Four of these guide the lift chains of a forklift mast, 480 a year in all.

Chain: leaf chain LH1044, 15 mm high over its plates, pins 22.8 long. The two runs leave the wheel with their middles 140 apart. Pull: 11.4 kN in each run, so 23 kN on the wheel, at every lift.

Bearing: sealed double-row ball bearing 3207, outside diameter 72, width 27, pressed in. It must not be able to walk out on one side. Two of the wheels turn between cheeks 33 apart.

The chain must not climb off when it goes slack. The trucks are rented out and lubrication is often forgotten, so the running surface must resist wear.

Half of 140, less half the chain's height, puts the tread at a radius of 62.5, a diameter of 125. The groove is 24 wide and leaves the pins 0.6 a side. Flanges rise to 152 across, 13.5 above the tread, so they cover most of the chain's height and keep it in when it is slack.

The whole wheel is 31 wide and runs with 1 mm on each side between the cheeks.

It is turned from C45, which can be induction hardened on the tread, where dry chain plates rub. Tread and bearing seat are cut in one chucking so that they run true to each other. The seat is then ground to 71.98 for the press fit. A 2 mm lip with a 64 mm bore stops the bearing on one side.

CAD program (CadQuery, mm):

```python
"""Chain sheave. For leaf chain LH1044, whose pins are 22.8 long."""

import cadquery as cq

CHAIN_D = 15
SHEAVE_R = 70
SHEAVE_W = 31
SHEAVE_BEARING = (35, 72, 27)

_, seat, width = SHEAVE_BEARING
z, tread, rim = SHEAVE_W / 2, SHEAVE_R - CHAIN_D / 2, SHEAVE_R + 6

sheave = (
    cq.Workplane("XZ")
    .polyline([
        (32, -z),
        (rim - 0.5, -z),
        (rim, 0.5 - z),
        (rim, -12),
        (tread, -12),
        (tread, 12),
        (rim, 12),
        (rim, z - 0.5),
        (rim - 0.5, z),
        (seat / 2 + 1, z),
        (seat / 2 - 0.01, z - 1),
        (seat / 2 - 0.01, -width / 2),
        (32, -width / 2),
    ])
    .close()
    .revolve(360, (0, 0, 0), (0, 1, 0))
)

result = sheave
```
